A lab oven's door hangs on a hinge bar in front of a 1.2 mm steel front plate, beside a 292 mm high opening whose edge is 43.5 mm from the hinge line. We need the piece behind the plate that takes the bar's two M6 screws and keeps the plate from twisting. Measure from the plate's rear face, midway between the screws: they sit 127.5 mm above and below, and their tips end 6 mm behind the plate.

With the door shut, its springs pull the bar forward with 67 N. With the 4.6 kg door open, its centre hangs 190 mm out. There is room for 20 mm towards the opening, 36 mm the other way, 206 mm down, 224 mm up and 9 mm back. It stays in a dry, warm cabinet. We build 800 a year, with one in each.

The screws need a thread that 1.2 mm sheet can't give, and the plate needs stiffness beside its opening. One strip of flat bar does both. It is mild steel, so it can be welded to the plate and painted with it.

At 6 mm thick it uses all of the screws' length, which makes six turns of M6. A strip 25 × 6 mm has 125 times the bending stiffness of the same width of 1.2 mm plate, because stiffness goes with the cube of thickness. The length of 400 mm carries it 54 mm past each end of the opening, into sound plate. The open door's weight pulls on the upper screw with only 45 N × 190 / 255 = 34 N, so stiffness sets the section, not strength.

Before welding it needs only sawing to length and two tapped holes.

The part in CadQuery (millimetres):

```python
"""Hinge backing."""

import cadquery as cq

SIDES = (-1, 1)
STRIP_T, STRIP_W, STRIP_L = 6, 25, 400  # thickness, width and length
BAR_SCREW = 127.5

d = 6
screws = [(0, s * BAR_SCREW) for s in SIDES]

result = (
    cq.Workplane("XY")
    .rect(STRIP_W, STRIP_L)
    .extrude(-STRIP_T)
    .pushPoints(screws)
    .circle(d / 2)
    .cutBlind(-STRIP_T)
)
```
